Lowest plate of a 50 kg indoor robot; 10 a year. Positions in mm from its centre, x right, y rearward.

1. Fits a shell 498 x 468 inside, whose flange below takes M4 at (0,±225), (±110,±225), (±240,±64).
2. Posts, M6: (±220,±80), (±100,±200).
3. Guide rods, 10 mm, M5 in their ends: (±171,±42). They must stand parallel.
4. Casters sweep 112 mm circles at (±172,±170).
5. Wheels 110 x 30 at (±210,0), axle 35 above the top face, moving 12 up and 13 down; they slide off sideways.
6. Battery 200 x 110 at (0,-103) enters from below, 7 further back. Tray, M4: (±70,-166.5), (±70,-32.5). Strap, M4: (±115.5,-118), (±115.5,-88).
7. Boards, M3: (±70,40), (±70,110), (±70,127), (±70,187). Speaker facing down, M3: (-62±20,-194±20). Camera, M4: (±14,-178).
8. Skids, M4: (±240,±154), (±240,±186), 250 N upward each.
9. Corner sensors, M3: (±240,±167), (±240,±176), look down past (±240,±207).
10. Tool access, 20 mm: (±90,-31), (±140,214).

Nearly everything here is a hole in a flat plate, so it is laser-cut from 4 mm aluminium 6061, 495 x 465 mm. That leaves 1.5 mm all round inside the shell.

The rods need more than a laser-cut hole. Each gets a seat 10 mm across, bored 2 mm deep in one set-up, with 2 mm of plate left below for the M5 screw's head to pull on. The threads are clinch nuts and standoffs pressed into plain holes. The sensors' holes are tapped.

The caster openings are 116 mm, 2 mm clear of the swept circle. The wheel openings run out through the plate's edge, so a wheel comes off sideways, and pass 4 mm from its inner face. The battery's opening is 201 x 118 mm, which includes the 7 mm slide. Round tool holes at (±90,-31) would break 0.5 mm into it, and leave a sharp point on each side of a 6 mm gap, where the battery slides past. So each of these two is a notch, 20 mm wide all the way to the battery's opening. The corners are cut away beyond x = 232 and y = 196, to let the sensors see the floor. Seven 7 mm holes let the speaker's sound out.

CAD program (CadQuery, mm):

```python
"""Floor plate."""

import math
import cadquery as cq

WIDTH = 500
DEPTH = 470
SIDE, FRONT, REAR = WIDTH / 2, -DEPTH / 2, DEPTH / 2
CLEAR = {3: 3.4, 4: 4.5, 5: 5.5, 6: 6.6}
CLINCH = {3: (4.2, 6.3, 1.5), 4: (5.4, 7.9, 2), 5: (6.4, 8.7, 2), 6: (8.7, 11, 4)}  # shank, body, height
STANDOFF_D = 4.2
PLATE_T = 4
BRACKET_T = 2
HAT_HOLE = 13
HAT_PITCH = 30
ACCESS_D = 20
CASTER_X = 172
CASTER_Y = 170
CASTER_ROOM = 116
RUNNER_X = SIDE - 10
RUNNER_HOLES = 16
WHEEL_D = 110
WHEEL_W = 30
WHEEL_X = 210
CARRIER_X = WHEEL_X - 22
CARRIER_W = 34
ROD_X, ROD_Y, ROD_D = CARRIER_X - CARRIER_W / 2, 42, 10
ROD_SEAT = 2  # each rod stands this deep in its bored seat
BATTERY, BATTERY_Y = (200, 110, 85), -103
BATTERY_PLAY = 0.5
HATCH_EAR = 70
HATCH_SLIDE = 7
STRAP_SPAN = BATTERY[0] + 2 * BRACKET_T + 2 * BATTERY_PLAY
BOARD_EDGE = 5
DRIVE_BOARD, DRIVE_BOARD_Y = (150, 80), 75
POWER_BOARD, POWER_BOARD_Y = (150, 70), 157
CAMERA = (35, 35, 110)
CAMERA_FRONT = FRONT + 5
CAMERA_BACK = CAMERA_FRONT + CAMERA[1]
SPEAKER_AT = (-62, -194)
SPEAKER_HOLES = 40
STAIR_AT = (240, 207)
HOLDER_HOLES = (31, 40)
CORNER_CUT = (232, 196)  # floor plate and side flanges end here, behind the stair sensors' lenses


def pair(x, y):
    return [(-x, y), (x, y)]


def grid(w, h, about=(0, 0)):
    return [(about[0] + i * w / 2, about[1] + j * h / 2) for j in (-1, 1) for i in (-1, 1)]


def polar(r, angle):
    return r * math.cos(math.radians(angle)), r * math.sin(math.radians(angle))


def hat_holes(span, about=(0, 0)):
    return grid(span + 2 * HAT_HOLE, HAT_PITCH, about)


def board_holes(size, y=0):
    return grid(size[0] - 2 * BOARD_EDGE, size[1] - 2 * BOARD_EDGE, (0, y))


POSTS = grid(440, 160) + grid(200, 400)
RODS = [(s * ROD_X, s * y) for s in (-1, 1) for y in (-ROD_Y, ROD_Y)]
CASTERS = grid(2 * CASTER_X, 2 * CASTER_Y)
BEAM_Y = -31
FRONT_SUPPORTS = pair(90, BEAM_Y)
REAR_SUPPORTS = pair(140, 214)
SHELL_BOLTS = [(x, FRONT + 10) for x in (-110, 0, 110)] + grid(2 * RUNNER_X, 128)
RUNNERS = grid(2 * RUNNER_X, 2 * CASTER_Y)
RUNNER_BOLTS = [(x, y + s * RUNNER_HOLES) for x, y in RUNNERS for s in (-1, 1)]
REAR_BOLTS = [(x, -y) for x, y in SHELL_BOLTS[:3]]
STRAP_BOLTS, CAMERA_BOLTS = hat_holes(STRAP_SPAN, (0, BATTERY_Y)), pair(14, CAMERA_BACK + 17)
HATCH_BOLTS = grid(2 * HATCH_EAR, BATTERY[1] + HATCH_SLIDE + 17, (0, BATTERY_Y + HATCH_SLIDE / 2))
BOARD_BOLTS = board_holes(DRIVE_BOARD, DRIVE_BOARD_Y) + board_holes(POWER_BOARD, POWER_BOARD_Y)
STAIRS = grid(2 * STAIR_AT[0], 2 * STAIR_AT[1])
STAIR_BOLTS = [(x, y - math.copysign(back, y)) for x, y in STAIRS for back in HOLDER_HOLES]
SPEAKER_BOLTS = grid(SPEAKER_HOLES, SPEAKER_HOLES, SPEAKER_AT)


def slab(w, h, r, places=((0, 0),)):
    """Rounded rectangles, as thick as the plate."""
    return cq.Workplane("XY").pushPoints(places).rect(w, h).extrude(PLATE_T).edges("|Z").fillet(r)


def floor_blank():
    plate = (
        slab(WIDTH - 5, DEPTH - 5, 6)
        .cut(slab(2 * (SIDE - WHEEL_X + WHEEL_W / 2 + 4), WHEEL_D - 2, 5, pair(SIDE, 0)))  # open at the side, where a wheel slides off
        .cut(slab(2 * (SIDE - CORNER_CUT[0]), 2 * (REAR - CORNER_CUT[1]), 2, grid(WIDTH, DEPTH)))  # the stair sensors look out here
        .cut(slab(BATTERY[0] + 2 * BATTERY_PLAY, BATTERY[1] + 2 * BATTERY_PLAY + HATCH_SLIDE, 4, [(0, BATTERY_Y + HATCH_SLIDE / 2)]))  # the battery goes in from below
        .pushPoints([(x, y - ACCESS_D / 2) for x, y in FRONT_SUPPORTS])
        .slot2D(2 * ACCESS_D, ACCESS_D, 90)
        .cutBlind(PLATE_T)  # notches for the tool: round holes would leave sharp points at the battery's opening
    )
    grille = [SPEAKER_AT] + [(SPEAKER_AT[0] + x, SPEAKER_AT[1] + y) for x, y in (polar(11, a) for a in range(0, 360, 60))]
    for places, d in [(CASTERS, CASTER_ROOM), (POSTS, CLEAR[6]), (RODS, CLEAR[5]), (REAR_SUPPORTS, ACCESS_D),
                      (SHELL_BOLTS + REAR_BOLTS + RUNNER_BOLTS + HATCH_BOLTS + STRAP_BOLTS + CAMERA_BOLTS, CLINCH[4][0]), (BOARD_BOLTS + SPEAKER_BOLTS, STANDOFF_D),
                      (STAIR_BOLTS, 3), (grille, 7)]:
        plate = plate.pushPoints(places).circle(d / 2).cutBlind(PLATE_T)
    return plate


plate = (
    floor_blank()
    .faces(">Z")
    .workplane(origin=(0, 0, PLATE_T))
    .pushPoints(RODS)
    .circle(ROD_D / 2)
    .cutBlind(-ROD_SEAT)
)

result = plate
```
